A display stand holds a 432 mm doll upright by the chest. This piece is what the stand rests on.

- A steel column is fixed to its top. The column's foot covers 25 mm across and 15 mm fore and aft, and its rear face is 41 mm behind the base's centre.
- Doll and stand weigh about 1.1 kg. Their common centre of mass is about 200 mm above the shelf and 22 mm behind the base's centre.
- It must not tip on a shelf that slopes 5 degrees in any direction.
- It must fit a circle of 130 mm.
- The doll's feet rest on it, so its top is to be flat and no more than 5 mm above the shelf.
- Visitors and staff handle it: no sharp edge.
- 1,500 a year, for heated rooms.

The load sits 22 mm behind the centre, so the rear edge decides the size. With a diameter of 114 mm and its lower corners rounded, the rim bears on the shelf out to a radius of 56.7 mm. That is 56.7 - 22 = 34.7 mm behind the load, and the stand tips at atan(34.7/200) = 9.8 degrees, nearly twice what is asked.

A flat disc would show a raw edge and would rock on any weld mark underneath. I spin the rim down to a height of 3 mm with a 3 mm outer radius. The disc then stands on its rim, with 1.5 mm of air below the middle, and the hand meets a round edge. That holds only while it stands: whoever lifts it puts the fingers under the rim, where trimming leaves two square corners, sharp as cut. Both are rounded to 0.3 mm, all the way round, before the base is welded and painted. The flat top keeps a radius of 54 mm, which takes the whole foot of the column.

DC01 is a soft drawing steel that follows the mandrel without cracking, and it welds well. At 1.5 mm thick it also puts weight low down. It is painted after welding.

The part in build123d (millimetres):

```python
"""Stand base. Upside down, as it lies on the mandrel."""

from build123d import *

def turned(profile):
    """Inside a BuildPart: revolves a profile of (radius, z) about z. A third number is the radius of an arc that ends at that point."""
    with BuildSketch(Plane.XZ, mode=Mode.PRIVATE) as section:
        with BuildLine():
            for a, b in zip(profile, profile[1:] + profile[:1]):
                RadiusArc(a[:2], b[:2], -b[2]) if len(b) > 2 else Line(a[:2], b[:2])
        make_face()
    revolve(section.sketch, Axis.Z)


BASE_D = 114
BASE_H = 3
BASE_T = 1.5
EDGE_R = 0.3  # on both corners of the trimmed edge, where fingers lift the stand

r = BASE_D / 2
with BuildPart() as base:
    turned([(0, 0), (r - BASE_H, 0), (r, BASE_H, BASE_H), (r - BASE_T, BASE_H), (r - BASE_H, BASE_T, BASE_T - BASE_H), (0, BASE_T)])
    fillet(base.edges().group_by(Axis.Z)[-1], EDGE_R)

result = base.part
```
